A drone's boom ends in a pod with motor and speed controller. The boom's skin is made of two halves; this is the lower one.

Measured along the boom's axis from the hinge face:

- Hinge spigot: 34 across, from 10 to 21, with a 4 mm cross hole at 15.5.
- Carbon tube: 27 across, ends at 398. It carries the bending up to there.
- Joint with the upper half: on the axis as far as 468, then climbing 32 mm by 548.
- Motor axis at 488, thrust up to 79 N.
- Under the pod sits a removable dish with the speed controller, tilted 23° (outer end higher) and centred at 499, 1 mm below the axis. Its bowl is 64 x 74 and its rim 78 x 97. Two M3 screws at ±43.5 across hold it.
- Rain must drain.

Make 800 a year, light and smooth in the airstream.

At 800 a year a mould pays, and glass-filled nylon gives a thin, stiff skin. The boom's wall is 1.4 mm and the pod's 1.5 mm.

The boom tapers until its bore is 27.2 mm at 385. There it closes on the carbon tube with 0.1 mm for glue, so the pod's load enters the tube at its end. Beyond it the two shells work alone: 79 N x 90 mm = 7 N m, on a section modulus of about 900 mm³, is 8 MPa.

A tapered peg enters the hinge spigot's cross hole and sets the angle between boom and hinge.

The pod's underside is cut by a plane at 23°, with an oval opening 78 mm across for the dish's bowl. Two pads thicken the wall beside it for threaded inserts, because 1.5 mm would not hold an M3 thread that is opened for service. Their 4 mm holes, and a 3 mm drain at the pod's lowest point, are drilled after moulding.

The part in CadQuery (millimetres):

```python
"""Lower boom shell."""

import math
import cadquery as cq

DRAIN = 3
SPIGOT_D = 31.8
BOOM_HALF = 10
BOOM_SPIGOT = (34, 11)
PEG = (4, 2.2, 12)
BOOM_PEG_X = BOOM_HALF + BOOM_SPIGOT[1] / 2
ROTOR_X, BOOM_ROOT, BOOM_TIP, BOOM_WALL, POD_WALL, POD_BLEND = 488, 18.4, 14.8, 1.4, 1.5, 1
NECK, NECK_FLARE = (385, 446), (17, 25, 3)  # where the boom flares into the pod; by how much sideways, up and down
POD_TOP = 52
POD_FLOOR = -20
POD_CHIN = -6
POD_SLANT = 23
POD_PARTING = [(ROTOR_X - 20, 0), (ROTOR_X + 60, 32)]
POD_ABOVE = [(56, 0), (55.3, 0.3), (53.2, 0.6), (50.7, 0.85), (48.6, 1)]  # radius, share of the way from the widest line to the top
POD_BELOW = [(42, 23), (50.8, 14), (54.8, 7)]  # radius, depth under the widest line
POD_DRAIN_X = 449
DISH_X = 11
DISH = (32, 37)
DISH_SCREW = 43.5
REACH = 700


def sin(a):
    return math.sin(math.radians(a))


def cos(a):
    return math.cos(math.radians(a))


def tan(a):
    return math.tan(math.radians(a))


def loop(points):
    """A smooth closed curve through points."""
    curve = cq.Edge.makeSpline([cq.Vector(*p) for p in points], periodic=True, parameters=list(range(len(points) + 1)))
    return cq.Wire.assembleEdges([curve])


def sides(wires):
    """The faces of a loft without its flat ends."""
    return [face for face in cq.Solid.makeLoft(wires).Faces() if face.geomType() != "PLANE"]


def oval(a, b, n=2, count=16, start=0.5):
    """Points round a full oval: n = 2 is an ellipse, more is squarer."""
    turns = [360 * (k + start) / count for k in range(count)]
    reach = [(abs(cos(t)) ** n + abs(sin(t)) ** n) ** (-1 / n) for t in turns]
    return [(a * r * cos(t), b * r * sin(t)) for r, t in zip(reach, turns)]


def beyond(parting, side):
    """All that lies above (1) or below (-1) a parting line of (x, z) points, which runs on level at both ends."""
    line = [(-REACH, parting[0][1]), *parting, (REACH, parting[-1][1])]
    line += [(REACH, line[0][1] + side * REACH), (-REACH, line[0][1] + side * REACH)]
    return cq.Workplane("XZ").polyline(line).close().extrude(REACH, both=True)


def pin(place, d, start, end):
    """A round along the z of a place."""
    return cq.Workplane(obj=cq.Solid.makeCylinder(d / 2, end - start, cq.Vector(0, 0, start)).moved(place))


def peg(x, side, d=SPIGOT_D):
    """Stands inside the upper (1) or lower (-1) shell of a tube along x, and enters the spigot there."""
    hole, high, taper = PEG
    foot = cq.Plane((x, 0, side * (d / 2 + 1)), (cos(30), sin(30), 0), (0, 0, -side))
    cone = cq.Solid.makeCone(hole / 2 - 0.05 + tan(taper), hole / 2 - 0.05 - high * tan(taper), high + 1)
    return cq.Workplane(obj=cone.moved(foot.location))


CHIN = cq.Location((ROTOR_X + DISH_X, 0, POD_CHIN + DISH_X * tan(POD_SLANT)), (0, 1, 0), -POD_SLANT)  # z points into the pod


def pod_parting(x):
    """The height of the pod's widest line, which follows the parting with its corner eased."""
    (x0, z0), (x1, z1) = POD_PARTING
    return z0 + (z1 - z0) / (x1 - x0) * (x - x0 + math.hypot(x - x0, 8)) / 2


def boom_form(share=0.0):
    """Boom and pod as one solid; share 1 is their inside, which runs out at the hinge."""
    tube, wall = share * BOOM_WALL, share * POD_WALL
    wires = []
    for x in (BOOM_HALF - 6 * bool(share), 32, 75, 130, 190, 250, 305, 345, 372, 392, 406, 417, 426, 433, 440, NECK[1] + 2 * share):
        r = BOOM_ROOT - (BOOM_ROOT - BOOM_TIP) * (min(x, NECK[0]) - BOOM_HALF) / (NECK[0] - BOOM_HALF) + 0.2
        flared = max(0, (x - NECK[0]) / (NECK[1] - NECK[0]))
        wide, up, down = (r + more * flared ** 3 - tube * math.hypot(1, 3 * more * flared ** 2 / (NECK[1] - NECK[0])) for more in NECK_FLARE)
        wires.append(loop([(x, y * wide, z * (up if z > 0 else down)) for y, z in oval(1, 1)]))
    around = oval(1, 1, count=24)

    def ring(r, height):
        return loop([(ROTOR_X + r * u, r * v, height(pod_parting(ROTOR_X + POD_ABOVE[0][0] * u))) for u, v in around])

    point = ring(24 - wall, lambda z: -45 + wall)
    rings = [ring(r - wall * (1 + depth / 45), lambda z: z - depth) for r, depth in POD_BELOW]
    rings += [ring(r - wall, lambda z: z + (POD_TOP - wall - z) * part) for r, part in POD_ABOVE]
    faces = [cq.Face.makeFromWires(point), *sides([point, rings[0]]), *sides(rings), cq.Face.makeFromWires(rings[-1])]
    form = cq.Workplane(obj=cq.Solid.makeSolid(cq.Shell.makeShell(faces)).fix())
    for plane in (cq.Plane(CHIN), cq.Plane((0, 0, POD_FLOOR), (1, 0, 0), (0, 0, 1))):
        form = form.intersect(cq.Workplane(plane).workplane(offset=wall).rect(2 * REACH, 2 * REACH).extrude(REACH))
    if share == 1:
        form = form.faces("%PLANE").edges("not %LINE").fillet(POD_BLEND)
    form = form.union(cq.Workplane(obj=cq.Solid.makeLoft(wires)))
    # the seam where the boom enters the pod
    seam = cq.selectors.BoxSelector((425, -60, -60), (450, 60, 60), boundingbox=True)
    return form.edges(seam).fillet(2 * POD_BLEND + wall)


def boom_skin():
    return boom_form().cut(boom_form(1))


def boom_lower_blank():
    """The lower half as it leaves the mould."""
    # for the dish's inserts
    cones = [cq.Solid.makeCone(7, 4, 3.3).moved(CHIN * cq.Location((0, y, 1))) for y in (DISH_SCREW, -DISH_SCREW)]
    pads = boom_form(1 / 3).intersect(cq.Workplane(obj=cq.Compound.makeCompound(cones)))
    opening = (
        cq.Workplane("XY", origin=(ROTOR_X + DISH_X - 0.5, 0, POD_FLOOR - 5))
        .ellipse((DISH[0] + 2.5) * cos(POD_SLANT), DISH[1] + 2)
        .extrude(50)
    )
    return (
        boom_skin()
        .intersect(beyond(POD_PARTING, -1))
        .union(peg(BOOM_PEG_X, -1, BOOM_SPIGOT[0]))
        .union(pads)
        .cut(opening)
    )


def make_boom_lower():
    shell = boom_lower_blank()
    for y in (DISH_SCREW, -DISH_SCREW):
        shell = shell.cut(pin(CHIN * cq.Location((0, y, 0)), 4, -1, 5))
    return shell.cut(pin(cq.Location((POD_DRAIN_X, 0, POD_FLOOR)), DRAIN, -1, POD_WALL + 1))  # at the pod's lowest point


result = make_boom_lower()
```
